Behind the window of a gripper's housing, this part holds the lamp lenses and backs a thin key film, 500 times a year. From the window's centre, x right and y up, a 70 x 30 circuit board lies behind it, fixed with it to the frame by M2.5 screws at (±31, -2.5); its two switches at (6.5, 1.8) and (18.7, 1.8) each need 6.4 x 4.6 of clear room. Bonded lenses of 2.4 mm stand at (-20, 7.7), (-12, 7.7), (-4, 7.7), (-18.5, -1.8) and (-6, -1.8), and five of 3 mm at a pitch of 7.7 along y -9.6, centred, each over a lamp on the board; the housing's wall is 3.3 mm in front of the board, and the 56 x 30 film and its squeezed foam seal take 1.3 of that.

Wall, film and foam leave 2 mm, so the carrier is a flat plate 2 thick with the board's own outline of 70 x 30. It is milled from tinted polycarbonate sheet, held on tape. At 500 a year and with only holes to cut, a mould would not pay. The webs between the openings are at least 4.6 wide, and polycarbonate is tough enough for the 1.3 left under the screw heads.

The lens holes go right through, at 2.5 and 3.1, which leaves 0.1 for adhesive. The lenses sit 1 mm deep, and the remaining 1 mm behind them is room for the lamps.

Two rounded openings stand round the switches, 7.1 x 5.3 with corners of radius 1.1. At 6.4 x 4.6 the same corners would leave up to 0.46 of plate in each corner of the room needed; the larger openings clear those corners by 0.04 and the sides by 0.35. They are kept small so that the plate still supports the film around each key.

The screws lie outside the film's edge and clamp carrier and board together. Their heads are sunk 0.7, which keeps them clear of the housing's wall.

CAD program (FreeCAD, mm):

```python
"""Panel carrier."""

import FreeCAD as App
import Part
from FreeCAD import Vector

PANEL_Z = 103
PANEL_SCREW_X = 31
PANEL_SCREW_Z = 100.5
PANEL_W, PANEL_H, CARRIER_T = 70, 30, 2
KEYS = [(6.5, 1.8), (18.7, 1.8)]
LAMPS = [(-20, 7.7), (-12, 7.7), (-4, 7.7), (-18.5, -1.8), (-6, -1.8)]
LAMP_D = 2.4
STRIP_Y = -9.6
BLUE_D = 3
BLUE_LAMPS = [(7.7 * k, STRIP_Y) for k in range(-2, 3)]
PANEL_HOLES = [(x, PANEL_SCREW_Z - PANEL_Z) for x in (-PANEL_SCREW_X, PANEL_SCREW_X)]
SWITCH_ROOM = (7.1, 5.3)  # so that the rounded corners clear the switches' 6.4 x 4.6
PANEL_CBORE_D = 5
PANEL_CBORE_H = 0.7
LENS_PLAY = 0.1
CLEAR = {2: 2.4, 2.5: 2.9, 3: 3.4, 4: 4.5, 6: 6.6}


def rounded_plate(x, y, w, h, r):
    """Plate of the carrier's thickness, centred on x, y, with rounded corners."""
    box = Part.makeBox(w, h, CARRIER_T, Vector(x - w / 2, y - h / 2, 0))
    upright = [e for e in box.Edges if e.BoundBox.ZLength > CARRIER_T / 2]
    return box.makeFillet(r, upright)


def bore(shape, points, d, depth):
    """Bore holes down from the top face."""
    for x, y in points:
        shape = shape.cut(Part.makeCylinder(d / 2, depth, Vector(x, y, CARRIER_T - depth)))
    return shape


carrier = rounded_plate(0, 0, PANEL_W, PANEL_H, 1)
for x, y in KEYS:
    carrier = carrier.cut(rounded_plate(x, y, *SWITCH_ROOM, 1.1))
for points, d in ((LAMPS, LAMP_D), (BLUE_LAMPS, BLUE_D)):
    carrier = bore(carrier, points, d + LENS_PLAY, CARRIER_T)
carrier = bore(carrier, PANEL_HOLES, CLEAR[2.5], CARRIER_T)
carrier = bore(carrier, PANEL_HOLES, PANEL_CBORE_D, PANEL_CBORE_H)

result = carrier
Part.show(result)
```
